Two of these close the ends of a satellite's hydrazine tank, which works at 22 bar and is proof-tested at 33. Each is welded to a barrel of 520 mm bore and 4 mm wall, and at its middle takes a welded port fitting with a 39.8 mm spigot and a flat 80 mm flange; on one end a support ring of 224 mm diameter, trimmed to suit, is welded to the outside. There is 270 mm of depth beyond the barrel's edge, each end must add at least 33 litres, and 70 are needed a year.

A hemisphere bears pressure with half the stress of a cylinder of the same wall, and at 260 mm radius it adds 36.8 litres. Its depth of 260 mm fits the room. With a 3 mm wall the stress is 2.2 × 260 / (2 × 3) = 95 MPa, and 143 at proof. Beside the port I estimate 160 MPa at working pressure, so 240 at proof, still under the 275 MPa yield of titanium grade 2; the proof test has to confirm it.

Titanium stands up to hydrazine and welds to the fittings. Seventy a year don't pay for press dies, so the dome is spun over one mandrel, which serves both ends.

The crown is flat over 80 mm, so that the port's flange lies on it all round, with a 40 mm hole for the spigot. The inside runs flush into the barrel; the barrel's extra millimetre stands outside.

The part in build123d (millimetres):

```python
"""Tank dome."""

import math
from build123d import *

TANK_R = 260
TANK_T = 3
TANK_FLAT = 40
TANK_PORT = 40
DOME_DROP = TANK_R - math.sqrt(TANK_R ** 2 - TANK_FLAT ** 2)
DOME_H = TANK_R - DOME_DROP

with BuildPart() as piece:
    with BuildSketch(Plane.XZ):
        with Locations((0, DOME_H)):
            Circle(TANK_R + TANK_T)
        Polygon((TANK_PORT / 2, -TANK_T), (2 * TANK_R, -TANK_T), (2 * TANK_R, DOME_H), (TANK_PORT / 2, DOME_H), align=None, mode=Mode.INTERSECT)
        with BuildSketch(mode=Mode.SUBTRACT):
            with Locations((0, DOME_H)):
                Circle(TANK_R)
            Rectangle(4 * TANK_R, TANK_R, align=(Align.CENTER, Align.MIN), mode=Mode.INTERSECT)
    revolve(axis=Axis.Z)

result = piece.part
```
